A camera ball under a drone's nose hangs between the two cheeks of a yoke. Each cheek needs a removable outer cover over its motor screws, bearing plate and leads. One design must fit both sides; 200 a year.

Origin: the ball's centre; x outward through the cheek, z up.

- The outside continues the yoke's: a sphere of radius 74 below z = 0, an upright cylinder of radius 74 above.
- Cheek: x 52 to 55. Below z 42 its rim is set back to radius 71.2, so that the cover can reach over it. The yoke's own skin begins again at z 64.4.
- Holes in the cheek's face: 1.7 mm at y ±22, z 56, for 2.2 mm tapping screws; 4.3 mm, 3 deep, at y 0, z -36.
- Behind the cover a 52 mm round plate with screw heads reaches x 64, and leads reach x 68.5 near z 42.

The aircraft's canopy hides everything above z 36, and no screw should show below that. Wind is the only load.

The cover is part sphere and part cylinder, with bosses inside. Printed in PA12 powder it needs no mould, and wind alone asks little, so the wall is 2.5 mm. That puts the inner face at radius 71.5, clear of leads and screw heads.

Both screws sit at z 56, where the canopy hides them. The lower end has no screw: a 4 mm peg at z -36 drops into the cheek's hole and keeps it from shifting. The peg's edge is chamfered to find the hole.

The three bosses are 7.5 mm across and rest on the cheek's face. The screw holes are 2.6 mm, widened to 4.6 from x 58 outward, so the heads sink deep inside the wall.

Below z 41.6 the rim reaches in to x 52 and laps over the cheek's edge; above that it stops at x 55. I trim the rim 1 mm short at the sides and below, which leaves a blunt edge instead of a feather. Screws and peg are symmetrical about y = 0, so the cover fits either side.

The model, in build123d:

```python
"""Yoke cover."""

import functools
import math
from build123d import *

LEAD_IN = 0.4
X = Vector(1, 0, 0)
YOKE_R = 74
YOKE_TOP = 100
YOKE_GAP = 52
YOKE_ARCH = 42
SHELL_WALL = 2.5
COVER_TOP = 64
COVER_LAND = 1
COVER_SCREWS = [(-22, 56), (22, 56)]
COVER_PEG = (0, -36)
COVER_PEG_D = 4


def seat(point, way):
    """The place of a screw that bears on this point and runs this way."""
    return Plane(point, z_dir=-Vector(way)).location


def on_side(x, points):
    return [(x, y, z) for y, z in points]


def holes(points, way, d, depth):
    with Locations(*[seat(p, way) for p in points]):
        Cylinder(d / 2, depth, align=(Align.CENTER, Align.CENTER, Align.MAX), mode=Mode.SUBTRACT)


def block(x, y, z, mode=Mode.ADD):
    """A box between two values on each axis."""
    with Locations((sum(x) / 2, sum(y) / 2, sum(z) / 2)):
        Box(abs(x[1] - x[0]), abs(y[1] - y[0]), abs(z[1] - z[0]), mode=mode)


def rod(a, b, d, mode=Mode.ADD):
    add(Solid.make_cylinder(d / 2, (Vector(b) - Vector(a)).length, Plane(a, z_dir=Vector(b) - Vector(a))), mode=mode)


def about(size):
    return (-size / 2, size / 2)


def yoke_body(r):
    with BuildPart() as body:
        with BuildSketch(Plane.XZ):
            with BuildLine():
                CenterArc((0, 0), r, -90, 90)
                Polyline((r, 0), (r, YOKE_TOP - (YOKE_R - r) * 1.6), (0, YOKE_TOP - (YOKE_R - r) * 1.6), (0, -r))
            make_face()
        revolve(axis=Axis.Z)
    return body.part


CHEEK_X = YOKE_GAP + 3


@functools.cache
def make_yoke_cover():
    """Its two screws lie up inside the canopy; a peg locates its lower end."""
    with BuildPart() as room:
        add(yoke_body(YOKE_R - SHELL_WALL))
        for y, z in (*COVER_SCREWS, COVER_PEG):
            rod((CHEEK_X, y, z), (YOKE_R, y, z), 7.5, Mode.SUBTRACT)
    with BuildPart() as cover:
        add(yoke_body(YOKE_R))
        add(room.part, mode=Mode.SUBTRACT)
        lower, upper = [math.sqrt(YOKE_R ** 2 - x ** 2) - COVER_LAND for x in (YOKE_GAP, CHEEK_X)]
        with BuildSketch(Plane.YZ.offset(YOKE_GAP)):  # the rim is blunt all round
            Circle(lower)
            Rectangle(2 * lower, 2 * YOKE_R, align=(Align.CENTER, Align.MIN), mode=Mode.SUBTRACT)
            Rectangle(2 * lower, YOKE_ARCH - 0.4, align=(Align.CENTER, Align.MIN))
            Rectangle(2 * upper, COVER_TOP, align=(Align.CENTER, Align.MIN))
        extrude(amount=YOKE_R, mode=Mode.INTERSECT)
        block((0, CHEEK_X), about(120), (YOKE_ARCH - 0.4, COVER_TOP), Mode.SUBTRACT)
        rod((CHEEK_X, *COVER_PEG), (YOKE_GAP + 0.3, *COVER_PEG), COVER_PEG_D)
        chamfer(cover.edges().sort_by_distance((YOKE_GAP, *COVER_PEG))[0], LEAD_IN)
        holes(on_side(CHEEK_X, COVER_SCREWS), X, 2.6, 20)
        holes(on_side(CHEEK_X + 3, COVER_SCREWS), X, 4.6, 20)
    return cover.part


result = make_yoke_cover()
```
